Background: a nut and thrust bearing drive this part along a fixed disc, and it pushes a 115 x 150 x 12 mm oil seal into an engine housing. Take the face that touches the seal as zero and measure back from it.

Requirements:

- Push the seal evenly, near its rim, and follow it 5 mm into the housing's 150 mm bore without touching the bore.
- Slide on the disc's 116.3 mm rim, and stop flat on the disc's back when that lies at 32 mm. The disc's back edge tapers to 109.4 mm.
- Stay clear of the 115 mm shaft, which reaches 4 mm in from the seal's face at the stop.
- Let a 15.9 mm stud through on the axis.
- Give the bearing's race, 39 mm across, a flat seat at the back.
- Carry 20 kN without yielding, and 44 kN if the seal jams.
- Weigh under 2.5 kg and resist rust among oily tools.
- Quantity: 500 a year.

The force enters near the axis and leaves at the rim, so the floor is the critical section. It is 10.5 mm thick. Bending at the hole is estimated at 240 MPa under 20 kN and 530 MPa under 44 kN. That calls for hardened and tempered 42CrMo4, which yields near 550 MPa in 150 mm bar; the jammed case has almost no margin.

The 116.5 mm bore gives 0.2 mm of play on the disc and clears the shaft. It is 32 mm deep, so the floor is the stop. The 1.2 mm corner radius lies clear of the disc's tapered edge.

The flange is 146 mm across, 2 mm a side inside the housing's bore. Behind it the outside drops to 131 mm, which saves 0.9 kg and leaves a 7.25 mm wall that soft jaws can grip. The stud's hole is 16.5 mm.

At 500 a year the cup is turned from bar. Pressing face, bore and floor share one chucking to stay square. Phosphating holds oil against rust.

The model, in CadQuery:

```python
"""Press cup."""

import cadquery as cq

EDGE = 0.5  # broken edges
CUP_D = 131
CUP_H = 42.5
CUP_CHAMFER = 2.5
FLANGE_D = 146  # pushes near the rim of a 150 mm seal and follows it into its bore
FLANGE_T = 7.5
FLANGE_CHAMFER = 3
FLANGE_ROOT_R = 0.8
BORE_D = 116.5
BORE_DEPTH = 32  # the floor lands on the disc, which sets the depth of the seal
FLOOR_R = 1.2
STUD_HOLE_D = 16.5

flange, wall, bore, hole = FLANGE_D / 2, CUP_D / 2, BORE_D / 2, STUD_HOLE_D / 2
cup = (
    cq.Workplane("XZ")
    .moveTo(bore + EDGE, 0)
    .lineTo(flange - EDGE, 0)
    .lineTo(flange, EDGE)
    .lineTo(flange, FLANGE_T - FLANGE_CHAMFER)
    .lineTo(flange - FLANGE_CHAMFER, FLANGE_T)
    .lineTo(wall + FLANGE_ROOT_R, FLANGE_T)
    .tangentArcPoint((wall, FLANGE_T + FLANGE_ROOT_R), relative=False)
    .lineTo(wall, CUP_H - CUP_CHAMFER)
    .lineTo(wall - CUP_CHAMFER, CUP_H)
    .lineTo(hole + EDGE, CUP_H)
    .lineTo(hole, CUP_H - EDGE)
    .lineTo(hole, BORE_DEPTH + EDGE)
    .lineTo(hole + EDGE, BORE_DEPTH)
    .lineTo(bore - FLOOR_R, BORE_DEPTH)
    .tangentArcPoint((bore, BORE_DEPTH - FLOOR_R), relative=False)
    .lineTo(bore, EDGE)
    .close()
    .revolve(360, (0, 0), (0, 1))
)

result = cup
```
